This arm swings a toy robot's body 90 degrees forward, from standing to lying. Datum: pivot axis, with the robot standing; mm.

- Pivot: 4 mm steel shaft between faces 8.4 apart.
- Drive: pinion of 10 teeth, module 1, shift +0.3, 8 wide, its middle 0.6 to the left; centre distance 23, 55 degrees below rearward; ratio 3.6.
- Body frame: a plate 8.4 ahead, from 87 up, with cheeks 8.2 apart. Two 3 mm pins, pressed into the cheeks, cross 3 ahead, at 108 and 126 up.
- Standing stop: 3 mm pin at radius 20.5, 16 degrees below rearward.
- Lying rest: a fixed pad 61 ahead, 36 below.
- Two leaf switches, 7.1 to the right, are pressed at radius 14.4: below the axis standing, behind it lying.
- Six 0.8 mm leads climb to the frame.
- Cabin: a rib across its inside, 7.7 behind and 59 up, bears on the arm.
- Fingers must stay out of a 14 mm slot in the cover behind the axis.
- Torque: 1.2 N m at most.
- 150,000 a year.

One moulding does the work of arm, gear, stop and switch cam, so their angles can't drift apart. At 1.2 N m a tooth carries 1,200 / 18 = 67 N. The tooth, its root radii left out, is 1.67 mm thick at its root and loaded 2.0 mm above it, so its form factor is 1.67 x 1.67 / (6 x 2.0) = 0.23. With 7.4 mm of contact that is 67 / (7.4 x 0.23) = 39 MPa, which suits glass-filled nylon.

Sharp inside corners are where this nylon cracks first. At a tooth's root, a corner of 0.05 mm would raise those 39 MPa 1.74 times, to 68 MPa (Dolan and Broghamer's factor). The tooth roots are therefore rounded to 0.3 mm, which the pinion's tips clear; there the factor is 1.37, and the peak 53 MPa. The pockets have radii of 0.7 mm or more, in their corners and round their floors. But in the model, the corners where shield, fin, lugs and peg rise from the arm are still sharp: round them to 0.5 mm before the mould is made.

Twelve teeth of a 36-tooth gear cover the 90 degrees. The arm is 8 mm wide, with pockets from both sides down to a 2.2 mm web. This keeps most walls near 2 mm and bending low: about 1,200 / 118 = 10 MPa. But in the model, 4 to 5 mm still stay solid round the pin holes, at the peg's root and where the shield meets the arm, and may sink or hold voids. The pins need theirs; at the other two places, widen the pockets until 3 mm are left before the mould is made.

A shield of 21 mm radius, 8 mm wide, blocks the slot behind the axis, and its lower edge meets the stop pin. Of the slot, 3 mm stay open at each side and, when the robot lies, 4 mm at the rear end, 8.2 behind the axis: too narrow for a finger. A 3 mm fin lands on the rest. A 3 mm peg presses the switches. Three lugs, on alternate sides, guide the leads; the middle one also takes the cabin's rib.

The upper pin hole is 0.6 mm longer than wide, so that two pins fit despite tolerances.

CAD program (CadQuery, mm):

```python
"""Lift column. The lift column with its toothed sector, the peg that works the two end switches, and the fin that it lies on.

The shield behind it keeps fingers out of the slot in the cover, and its lower edge meets the stop pin.
Drawn standing, with x to the robot's left, y to the rear and z up. The pivot axis runs along x at y = -47, z = 59."""

import math
import cadquery as cq

DRAFT = 1.0
ROOT_R = 0.7  # radius in the pockets, and at the roots of the frame's cheeks, which this part must clear
TOOTH_R = 0.3  # radius at the roots of the teeth; the pinion's tips clear it
PLAY = 0.15
LIFT = (-47, 59)
FLOOR = LIFT[0] - LIFT[1]  # y of the plane that is the floor once the robot lies
SHAFT_D = 3
LIFT_SHAFT_D = 4
NOSE_Z = (15.2, 23, 30.4)  # the second is the height of the lying rest above the floor
SHIFT = 0.3
BACKLASH = 0.12
SECTOR = (1, 10, 36)
SECTOR_TEETH, TRAIN_ANGLES = 12, (-55, 0, 15)  # from shaft to shaft, counted from +y toward +z
HUB_D, SHIELD_D, STOP_PIN = 31, 42, (20.5, -16)  # radius and angle of the pin that the shield meets when the figure stands
SWITCH_PEG_R, SWITCH_PEG_D, END_SWITCH_X = 14.4, 3, -7.1
COLUMN_FOOT, COLUMN_FOOT_W = (120, 5, 28), 3  # z, and length at tip and root, of the fin that lands on the rest when the robot lies
FRAME = (-57.4, -55.4)
COLUMN_W, COLUMN_PINS, COLUMN_LUGS = 8, [(-50, 167), (-50, 185)], [(1, 96), (-1, 118), (1, 140)]  # side and z of the lugs
FRAME_FOOT = 146


def polar(centre, radius, degrees):
    return centre[0] + radius * math.cos(math.radians(degrees)), centre[1] + radius * math.sin(math.radians(degrees))


def turns(corners, inset=0):
    """For each corner of an outline that is drawn in by inset: its tip, the ways in and out, and the angle between them."""
    flat = [cq.Vector(c[0], c[1], 0) for c in corners]
    hand = math.copysign(1, sum(a.cross(b).z for a, b in zip(flat, flat[1:] + flat[:1])))
    for before, here, after in zip(flat[-1:] + flat, flat, flat[1:] + flat[:1]):
        come, go = (here - before).normalized(), (after - here).normalized()
        tip = here + cq.Vector(0, 0, hand).cross(come + go) * (inset / (1 + come.dot(go)))
        yield tip, come, go, math.atan2(come.cross(go).z, come.dot(go)) * hand


def outline(corners, x, inset=0):
    """A wire at x through corners (y, z) or (y, z, radius), drawn in by inset."""
    stops = []
    for corner, (tip, come, go, turn) in zip(corners, turns(corners, inset)):
        radius = corner[2] - math.copysign(1, turn) * inset if corner[2:] and corner[2] else 0
        stop = [tip]
        if radius > 0.05:
            leg, bulge = radius * math.tan(abs(turn) / 2), radius / math.cos(turn / 2) - radius
            stop = [tip - come * leg, tip + (go - come).normalized() * bulge, tip + go * leg]
        stops.append([cq.Vector(x, v.x, v.y) for v in stop])
    edges = []
    for here, after in zip(stops, stops[1:] + stops[:1]):
        if len(here) == 3:
            edges.append(cq.Edge.makeThreePointArc(*here))
        if (after[0] - here[-1]).Length > 1e-4:
            edges.append(cq.Edge.makeLine(here[-1], after[0]))
    return cq.Wire.assembleEdges(edges)


def prism(corners, a, b, draft=DRAFT):
    """An outline extruded along x from a to b. It has its size at a, and narrows by the draft."""
    if draft:
        inset = abs(b - a) * math.tan(math.radians(draft))
        solid = cq.Solid.makeLoft([outline(corners, a), outline(corners, b, inset)], True)
    else:
        solid = cq.Solid.extrudeLinear(outline(corners, a), [], cq.Vector(b - a, 0, 0))
    return cq.Workplane(obj=solid)


def block(y0, y1, z0, z1, a, b, draft=DRAFT, r=0):
    return prism([(y0, z0, r), (y1, z0, r), (y1, z1, r), (y0, z1, r)], a, b, draft)


def post(at, d, a, b, draft=DRAFT / 2):
    """A round boss or pin along x, d across at a."""
    high = abs(b - a)
    end = d / 2 - high * math.tan(math.radians(draft))
    return cq.Workplane(obj=cq.Solid.makeCone(d / 2, end, high, cq.Vector(a, *at), cq.Vector(b - a, 0, 0)))


def bore(at, d):
    return cq.Workplane("YZ", origin=(-COLUMN_W / 2, 0, 0)).moveTo(*at).circle(d / 2).extrude(COLUMN_W)


def rounded(pocket, side, r=ROOT_R):
    """A pocket whose floor, toward the middle of the column, meets its sides in a radius."""
    return pocket.faces("<X" if side > 0 else ">X").edges().fillet(r)


def blunt(corners, r):
    """An outline with a radius of at least r at each corner."""
    return [(c[0], c[1], max([r, *c[2:]])) for c in corners]


def gear(module, teeth, width, shift, count, first, backlash=BACKLASH):
    """A sector of so many involute teeth about the pivot axis, the first at the angle first."""
    pitch, base = module * teeth / 2, module * teeth / 2 * math.cos(math.radians(20))
    root, tip = pitch - (1.25 - shift) * module, pitch + (0.95 + shift) * module

    def roll(r):
        return math.sqrt(max(r * r / base ** 2 - 1, 0)) - math.acos(min(base / r, 1))

    def half_angle(r):
        thick = math.pi / 2 + 2 * shift * math.tan(math.radians(20)) - backlash / 2 / module
        return math.degrees(thick / teeth + roll(pitch) - roll(r))

    radii, ends = [base, (base + tip) / 2, tip], []
    sector = cq.Workplane("YZ", origin=(-width / 2, 0, 0)).moveTo(*LIFT)
    for k in range(count):
        middle = first + 360 * k / teeth
        up, down = ([polar(LIFT, r, middle + way * half_angle(r)) for r in radii] for way in (-1, 1))
        feet = [polar(LIFT, root, middle + way * half_angle(base)) for way in (-1, 1)]
        sector = (
            sector.lineTo(*feet[0]).lineTo(*up[0]).threePointArc(up[1], up[2])
            .lineTo(*down[2]).threePointArc(down[1], down[0]).lineTo(*feet[1])
        )
        ends += feet
    roots = [cq.Vector(0, *foot) for foot in ends[1:-1]]  # the outer sides of a sector run straight on to its centre
    return (
        sector.close().extrude(width)
        .edges("|X").filter(lambda e: any((e.Center() - foot).Length < 1e-3 for foot in roots))
        .fillet(TOOTH_R)
    )


def sector_first():
    return TRAIN_ANGLES[0] - (SECTOR_TEETH - 2) * 360 / SECTOR[2]


def behind_teeth(*angles):
    """The outline of a pocket between the hub's wall and the teeth, with corners at these angles from the first tooth."""
    return [polar(LIFT, r, sector_first() + a) for r, way in ((14.6, 1), (9.3, -1)) for a in angles[::way]]


y, z = LIFT
half, back, (foot, tip, root) = COLUMN_W / 2, FRAME[1], COLUMN_FOOT
edge, sole = STOP_PIN[1] + math.degrees(math.asin(SHAFT_D / 2 / STOP_PIN[0])), FLOOR + NOSE_Z[1]
beam = [(y - 6, z), (y + 6, z), (y + 4, 120, 200), (y + 1.6, 190, 2), (back, 190), (back, FRAME_FOOT), (y - 6.4, 110, 100)]
fin = [(y - 6, foot - root / 2), (sole, foot - tip / 2, 1), (sole, foot + tip / 2, 1), (y - 6, foot + root / 2)]

column = gear(SECTOR[0], SECTOR[2], COLUMN_W, -SHIFT, SECTOR_TEETH, sector_first())
for s in (1, -1):
    hub = post(LIFT, HUB_D, 0, s * half).intersect(block(y, y + 20, z - 11, z + 20, 0, s * half, 0))
    shield = post(LIFT, SHIELD_D, 0, s * half).intersect(
        prism([LIFT, polar(LIFT, SHIELD_D, edge), polar(LIFT, SHIELD_D, 90)], 0, s * half, 0)
    )
    column = (
        column.union(prism(beam, 0, s * half, 0.5))
        .union(prism(fin, 0, s * COLUMN_FOOT_W / 2, 0))
        .union(post(LIFT, 18, 0, s * half))
        .union(hub)
        .union(shield)
    )
for s, high in COLUMN_LUGS:  # the lamp leads run between these
    column = column.union(block(y + 1, y + 7.6, high - 2, high + 2, s * 2.4, s * (half - 0.1)))

pockets = [
    [(y - 4.4, 68.2), (y + 4.1, 68.2), (y + 3.1, 100), (y - 4.6, 100)],
    [(y - 4.7, 102), (y + 3, 102), (y + 2.1, 130), (y - 5.6, 130)],
    [(y - 5.7, 132), (y + 2, 132), (y + 1, 162), (back + 1.7, 162), (back + 1.7, FRAME_FOOT, 60)],
    [(back + 1.7, 171), (y + 0.7, 171), (y + 0.3, 180.6), (back + 1.7, 180.6)],
    [polar(LIFT, r, a) for r, a in ((9.2, -40), (13.6, -40), (13.6, -14), (9.2, -14))],
]
for first, wide in ((-4, 26), (33, 14)):
    pockets.append([polar(LIFT, r, first + a) for r, a in ((9.2, 2), (19.2, 0), (19.2, 15), (19.2, 30), (9.2, wide))])
sided = [(c, s) for c in pockets for s in (1, -1)]
sided += [(behind_teeth(5, 30, 55, 80, 104), 1), (behind_teeth(5, 30, 56), -1), (behind_teeth(78, 104), -1)]  # one runs on behind the peg, which stands between the two others
for c, s in sided:
    column = column.cut(rounded(prism(blunt(c, ROOT_R + 0.3), s * half, s * 1.1), s))

for s in (1, -1):
    ring = post(LIFT, 14.8, s * half, s * 1.1, DRAFT).cut(post(LIFT, 7.2, s * half, 0, -DRAFT))
    column = column.cut(rounded(ring, s))
    # clears the roots of the frame's cheeks
    column = column.cut(
        cq.Workplane("XY", origin=(0, 0, FRAME_FOOT))
        .polyline([(s * (half - ROOT_R), back - 0.1), (s * (half + 0.1), back - 0.1), (s * (half + 0.1), back + ROOT_R)])
        .close()
        .extrude(191 - FRAME_FOOT)
    )

column = column.union(post((y, z - SWITCH_PEG_R), SWITCH_PEG_D, -1, END_SWITCH_X - 2))
column = column.cut(bore(LIFT, LIFT_SHAFT_D + PLAY)).cut(bore(COLUMN_PINS[0], SHAFT_D))
pin_y, pin_z = COLUMN_PINS[1]
column = column.cut(
    block(pin_y - SHAFT_D / 2, pin_y + SHAFT_D / 2, pin_z - 0.3 - SHAFT_D / 2, pin_z + 0.3 + SHAFT_D / 2,
          -half, half, 0, SHAFT_D / 2 - 0.01)
)

result = column
```
